After a trip, the handle of a circuit breaker must return by itself and go slightly past "off", so that the latch engages again. A spring round the handle's axle does this, one in each of three poles.

Heights are from the floor of the well; angles are seen from the handle side.

- Hub: 3.8 mm in diameter. Free radius round it: 4.3 mm. Free height: 6.2 mm.
- Peg on the case: 1.6 mm thick, 3.9 mm from the axis, up to a height of 1.7 mm.
- Peg on the handle: same thickness and radius, from 2.0 to 6.2 mm.
- With the handle off, the case's peg lies 90° anticlockwise from the handle's. Switching on turns the handle 76° clockwise; the return goes up to 14° past off.
- Torque: at least 6 N·mm at the end of the return, and at most 15 N·mm when on, as the thumb works against it.
- 3,000,000 a year.

The torque may little more than double over 90° of travel, so the spring must be soft and well preloaded. That takes many turns of thin wire. I coil it from 0.5 mm spring steel on a wire former, with a mean diameter of 4.8 mm and nine turns between the pegs once it is fitted and the handle is off.

- **Rate:** 206,000 × 0.5⁴/(64 × 4.8 × 9.1) = 4.6 N·mm per radian, or 0.08 per degree.
- **Preload:** 95° in the off position. That gives 7.6 N·mm off, 6.5 at the end of the return and 13.7 when on.
- **Stress:** 32 × 13.7/(π × 0.5³) = 1,120 MPa in the on position, acceptable for hard-drawn spring wire of this size.
- **Fit:** the bore is 4.3 mm and shrinks to about 4.2 mm when wound up, still clear of the 3.8 mm hub. The coil is 5.5 mm high.
- **Hand and legs:** it is left-hand, so switching on tightens it. The straight legs pass inside the pegs and reach 0.8 mm beyond their centres.

The model, in CadQuery:

```python
"""Handle spring, drawn as fitted with the handle off. It is coiled 95 degrees more open: 8.8 turns, 4.9 mm in mean diameter.

The origin is on the axis, level with the handle's leg, 5.7 mm above the floor of the well; the coil runs down from there.
"""

from math import acos, cos, degrees, radians, sin
import cadquery as cq


def polar(radius, angle):
    return cq.Vector(radius * cos(radians(angle)), radius * sin(radians(angle)), 0)


PEG_D = 1.6
HANDLE_PEG, CASE_PEG, PEG_R = 200, 290, 3.9
HANDLE_SPRING = (0.5, 2.4, 9, PEG_R, CASE_PEG - HANDLE_PEG)


def torsion_sizes(d, radius, turns, pegs, between):
    """The angle from the first peg to the start of the coil, the angle wound, the pitch and the length of the legs."""
    start = degrees(acos((radius + (d + PEG_D) / 2) / pegs))
    return start, 360 * turns + between - 2 * start, d + 0.05, pegs * sin(radians(start)) + 0.8


def torsion_path(sizes, up):
    _, wound, pitch, leg = torsion_sizes(*sizes)
    turns = cq.Wire.makeHelix(pitch, pitch * wound / 360, sizes[1]).Edges()[0]
    first, last = turns.startPoint(), turns.endPoint()
    path = cq.Wire.assembleEdges(
        [
            cq.Edge.makeLine(first - cq.Vector(0, leg, 0), first),
            turns,
            cq.Edge.makeLine(last, last + polar(leg, wound + 90)),
        ]
    )
    return path if up else path.mirror("XY")


path = torsion_path(HANDLE_SPRING, up=False)
d, radius = HANDLE_SPRING[:2]
leg = torsion_sizes(*HANDLE_SPRING)[3]

result = (
    cq.Workplane("ZX", origin=(radius, -leg, 0))
    .circle(d / 2)
    .sweep(path, transition="transformed")
)
```
